We need the lower half of the housing round a farm drone's central electronics, 400 a year, to IP33. A barometer among them needs the outside pressure.

Datum: the craft's centre in the plane of the booms, z up and y toward the tail. The upper half meets it at z = 0 on an outline 232 wide at the side booms and 364 long. Six booms leave at 60 degree steps through rubber collars with 38 mm seats, 116 out at the sides and 164 at the other four. Frame plates reach 108.5 and 152.5 out there, with their underside at z = -22 and M3 threads at (±86, ±56) and (0, ±122). The upper half has 8 mm bosses with M3 inserts, ending at z = 15, at (±119, ±84) and (0, ±152).

The floor carries M12 sockets at (±16, 92), M6 aerials at (±104, 50), and a cable gland at (0, 14) with screws 56 apart; 34 x 15 plugs must pass there. Two 11 mm fittings go in the tail, at x = ±12, z = -11. Stay above z = -65.

The part is one tray with many posts and openings, so I mould it in ABS, parted at the rim. The floor is 2.2 mm thick and lies at z = -36, which leaves about 12 mm under the plates for socket nuts and leads.

The rim is 4 mm wide so that it can hold a groove 1.8 x 1.2 for a 1.5 mm sealing cord. The outer walls draft 5 degrees. Half of each collar seat is cut into the rim, and the upper half closes it.

Screws enter from below through hollow posts, 11 mm outside and 7 inside near the top, so the walls stay thin enough not to sink. The six tall posts end in a shallow cup that centres the upper half's bosses.

Every floor opening lies in the direction of draw. The two tail holes do not, and drilling them in a jig saves slides in the mould. Four 2 mm drains let water out and the outside pressure in to the barometer, and stay below the 2.5 mm probe.

The part in CadQuery (millimetres):

```python
"""Lower shell."""

import math
import cadquery as cq

ARMS = range(6)
ARM_STEP = 60
CLEAR = {3: 3.4, 4: 4.5, 5: 5.5}  # ISO 273 clearance holes


def polar(r, angle, side=0.0):
    """The point r out along that bearing and so far to its left."""
    c, s = math.cos(math.radians(angle)), math.sin(math.radians(angle))
    return r * c - side * s, r * s + side * c


def four(x, y):
    return [(x, y), (-x, y), (-x, -y), (x, -y)]


def all_round(quarter):
    """An outline that is symmetric about both axes, from the corners of its first quarter."""
    half = [*quarter, *((-x, *rest) for x, *rest in quarter[::-1])]
    return [*half, *((-x, -y, *rest) for x, y, *rest in half)]


def tan(degrees):
    return math.tan(math.radians(degrees))


SHELL_WALL = 2.2
WAIST_R, FACET_R, NOSE_Y = 116, 164, 182  # walls at the side booms, at the slanted booms, and at both ends
SHELL_PLAN = all_round([(WAIST_R, 30, 30), (136, 72, 30), (*polar(FACET_R, 60, -60), 24), (*polar(FACET_R, 60, 30), 14), (38, NOSE_Y, 24)])  # x, y, radius
BELLY_DEPTH, BELLY_DRAFT, BELLY_RIM, BELLY_INNER_DRAFT, BELLY_R = 36, 5, 4, 1.5, 8
CHIN_Y, CHIN_SLOPE = 142, 20
SEAL_INSET = 2
GROOVE_W = 1.8
GROOVE_DEPTH = 1.2
CANOPY_POSTS = [*four(119, 84), (0, 152), (0, -152)]
POST_Z, POST_D, POST_BORE, POST_FLOOR, POST_SPIGOT, BOSS_D, BOSS_DRAFT = 15, 11, 7, 2.5, 1, 8, 1
INSERT_HOLE = 4
COLLAR_SEAT_D = 38
TAIL_HOLE_D, TAIL_HOLE_X, TAIL_HOLE_Z = 11, 12, -11  # status lens and USB port
PORTS = [(16, 92), (-16, 92)]
PORT_D = 12
AERIALS = [(104, 50), (-104, 50)]
AERIAL_THREAD = 6
LEAD_Y = 14
LEAD_WINDOW = (42, 22, 6)
GLAND_SCREWS, GLAND_BOSS_H = [(-28, LEAD_Y), (28, LEAD_Y)], 8
DRAINS, DRAIN_D = four(44, 112), 2  # they let water out, and the outside pressure in to the barometer
PLATE_T = 2
CLAMP_H = 20
STANDOFFS = [*four(86, 56), (0, 122), (0, -122)]


def is_side(k):
    return k % 3 == 0


def wall_of(k):
    return WAIST_R if is_side(k) else FACET_R


def rounded_outline(corners):
    """A polygon from rows of x, y and the radius at that corner."""
    face = cq.Face.makeFromWires(cq.Wire.makePolygon([cq.Vector(x, y, 0) for x, y, _ in corners], close=True))
    for x, y, radius in corners:
        corner = cq.selectors.NearestToPointSelector((x, y, 0)).filter(face.Vertices())
        face = face.fillet2D(radius, corner)
    return face.outerWire()


def turned(profile):
    """A solid of revolution from rows of diameter and place along the axis."""
    return cq.Workplane("XZ").polyline([(d / 2, at) for d, at in profile]).close().revolve(360, (0, 0, 0), (0, 1, 0))


def shell_plan(inset=0.0):
    outline = rounded_outline(SHELL_PLAN)
    if inset:
        outline = outline.offset2D(-inset)[0]
    return cq.Workplane("XY").add(outline).toPending()


def belly_body(wall=0.0):
    """The lower shell as a solid, or with a wall the room in it."""
    depth, far = BELLY_DEPTH - wall, NOSE_Y + 10
    chin = CHIN_Y - wall * tan(CHIN_SLOPE / 2)
    rise = (far - chin) * tan(CHIN_SLOPE)
    side = (
        cq.Workplane("YZ", origin=(-NOSE_Y, 0, 0))
        .polyline([(-far, 1), (-far, rise - depth), (-chin, -depth), (chin, -depth), (far, rise - depth), (far, 1)])
        .close()
        .extrude(2 * NOSE_Y)
        .edges("|X").edges("<Z")
        .fillet(40 - wall)
    )
    body = (
        shell_plan(BELLY_RIM if wall else 0.0)
        .extrude(-BELLY_DEPTH - 2, taper=BELLY_INNER_DRAFT if wall else BELLY_DRAFT)
        .intersect(side)
    )
    under = [f for f in body.faces().vals() if f.normalAt().z < -0.5]
    edges = [e for f in under for e in f.Edges()]
    rim = [e for e in edges if sum(e.isSame(other) for other in edges) == 1]
    return body.newObject(rim).fillet(BELLY_R - wall)


def collar_seats():
    """The six round openings that the two shell halves leave for the collars."""
    return [
        cq.Workplane("YZ", origin=(wall_of(k) - 8, 0, 0))
        .circle(COLLAR_SEAT_D / 2)
        .extrude(12)
        .rotate((0, 0, 0), (0, 0, 1), ARM_STEP * k)
        for k in ARMS
    ]


def belly_posts():
    """Hollow posts for the screws into canopy and frame, and the gland's bosses: their outsides, and the wells and holes that open downward."""
    posts, wells = [], []
    foot = -BELLY_DEPTH - 1
    for spots, seat, spigot in ((CANOPY_POSTS, POST_Z, POST_SPIGOT), (STANDOFFS, -CLAMP_H - PLATE_T, 0)):
        flare = 2 * (seat - foot) * tan(BOSS_DRAFT)
        cup = [(POST_D, seat + spigot), (BOSS_D + 0.3, seat + spigot), (BOSS_D + 0.3, seat)] if spigot else [(POST_D, seat)]
        post = turned([(0, foot), (POST_D + flare, foot), *cup, (0, seat)])
        well = turned([(0, foot), (POST_BORE + flare, foot), (POST_BORE, seat - POST_FLOOR), (CLEAR[3], seat - POST_FLOOR), (CLEAR[3], seat), (0, seat)])
        posts += [post.translate((*spot, 0)) for spot in spots]
        wells += [well.translate((*spot, 0)) for spot in spots]
    top = GLAND_BOSS_H - BELLY_DEPTH
    boss = turned([(0, foot), (BOSS_D + 0.4, foot), (BOSS_D, top), (0, top)])
    posts += [boss.translate((*spot, 0)) for spot in GLAND_SCREWS]
    wells += [cq.Workplane("XY", origin=(*spot, foot)).circle(INSERT_HOLE / 2).extrude(top - foot) for spot in GLAND_SCREWS]
    return posts, wells


def floor_holes():
    length, width, radius = LEAD_WINDOW
    below = (0, 0, -BELLY_DEPTH - 1)
    window = (
        cq.Workplane("XY", origin=below)
        .moveTo(0, LEAD_Y)
        .rect(length, width)
        .extrude(SHELL_WALL + 1)
        .edges("|Z")
        .fillet(radius)
    )
    holes = (
        cq.Workplane("XY", origin=below)
        .pushPoints(PORTS).circle((PORT_D + 0.3) / 2)
        .pushPoints(AERIALS).circle((AERIAL_THREAD + 0.3) / 2)
        .pushPoints(DRAINS).circle(DRAIN_D / 2)
        .extrude(SHELL_WALL + 1)
    )
    return [window, holes]


def seal_groove():
    outer = shell_plan(SEAL_INSET - GROOVE_W / 2).extrude(-GROOVE_DEPTH)
    return outer.cut(shell_plan(SEAL_INSET + GROOVE_W / 2).extrude(-GROOVE_DEPTH))


def tail_plane():
    """On the tail's drafted wall, z outward."""
    lean = math.radians(BELLY_DRAFT)
    return cq.Plane(
        origin=(0, NOSE_Y + TAIL_HOLE_Z * math.tan(lean), TAIL_HOLE_Z),
        xDir=(1, 0, 0),
        normal=(0, math.cos(lean), -math.sin(lean)),
    )


def belly_moulding():
    posts, wells = belly_posts()
    body = belly_body()
    envelope = body.union(shell_plan().extrude(2 * POST_Z))
    shell = body.cut(belly_body(SHELL_WALL))
    for post in posts:
        shell = shell.union(post.intersect(envelope))
    for tool in [*wells, *floor_holes(), *collar_seats(), seal_groove()]:
        shell = shell.cut(tool)
    return shell


tail_holes = (
    cq.Workplane(tail_plane())
    .pushPoints([(TAIL_HOLE_X, 0), (-TAIL_HOLE_X, 0)])
    .circle(TAIL_HOLE_D / 2)
    .extrude(BELLY_RIM + 1, both=True)
)

result = belly_moulding().cut(tail_holes)
```
